- One of a pair that sets the tilt of a door's axle and locks it. They press on a hardened steel pad, 14 mm either side of the pivot.
- Datum: the pad's face.
- Axle: 18 mm thick, its underside 1 mm above the pad, tapped M8x1 right through. It tilts up to 3.1° each way, and the screw tilts with it.
- A thin M8x1 nut, 4 mm high, jams the screw on the axle's top and is fitted from above.
- The door's back is 30 mm above the pad, so tools come in from the side.
- Load: about 3 kN when set; 15.6 kN if the door jams at one end.
- In vacuum, without grease; it must not seize.
- Two per actuator, 800 a year.

A normal head would stop the nut from going on, and a socket can't be reached behind the door. So the top is a 5.5 mm hexagon, 3.5 mm high. It is 6.35 mm over the corners, which is inside the thread's root, and the nut passes over it. A spanner grips it from the side.

The lower end is 6.5 mm across, also under the root, and ground to a ball of 30 mm radius. At 3.1° the contact moves 30 x sin 3.1° = 1.6 mm, well inside the 3.25 mm rim. Between the ends, 21 mm of thread runs without a run-out through axle and nut. At 28 mm long, the screw stays clear of the door.

It is 420 stainless, hardened to 52 HRC, with silver on the thread against seizing. A jam puts 15,600 N / 33 mm² = 470 MPa in the end. At full tilt the load also stands 1.6 mm off the axis, and bending adds 15,600 N x 1.6 mm / 27 mm³ = 920 MPa. That makes about 1,400 MPa at the edge, against a yield of about 1,480 MPa at this hardness: the end holds, but with only about 5% to spare. The ball contact may take a small dent, so the setting is checked afterwards.

CAD program (OpenSCAD, mm):

```openscad
// Lock screw. Its hardened ball end stays off its rim at any swing, and its thread has no run-out.

$fn = 96;

LOCK_D = 8;
LOCK_PITCH = 1;
LOCK_LEN = 28;
// a ball end below, and above a hexagon that the nut passes over
LOCK_END_D = 6.5;
LOCK_END_LEN = 3.5;
LOCK_BALL_R = 30;
LOCK_KEY = 5.5;

neck = LOCK_LEN - LOCK_END_LEN;
end_r = LOCK_END_D / 2;
ball_steps = 12;
eps = 0.01;

// The height of the ball end's face at a radius from the z axis.
function ball_z(r) = LOCK_BALL_R - sqrt(pow(LOCK_BALL_R, 2) - pow(r, 2));

module ball_end() {
    rotate_extrude()
        polygon(concat(
            [for (i = [0 : ball_steps]) let (r = end_r * i / ball_steps) [r, ball_z(r)]],
            [[end_r, LOCK_END_LEN + eps], [0, LOCK_END_LEN + eps]]
        ));
}

module thread() {
    r = LOCK_D / 2;
    c = 0.7 * LOCK_PITCH;
    rotate_extrude()
        polygon([
            [0, LOCK_END_LEN],
            [r - c, LOCK_END_LEN],
            [r, LOCK_END_LEN + c],
            [r, neck - c],
            [r - c, neck],
            [0, neck]
        ]);
}

module key() {
    translate([0, 0, neck - eps])
        cylinder(d = LOCK_KEY / cos(30), h = LOCK_END_LEN + eps, $fn = 6);
}

union() {
    thread();
    ball_end();
    key();
}
```
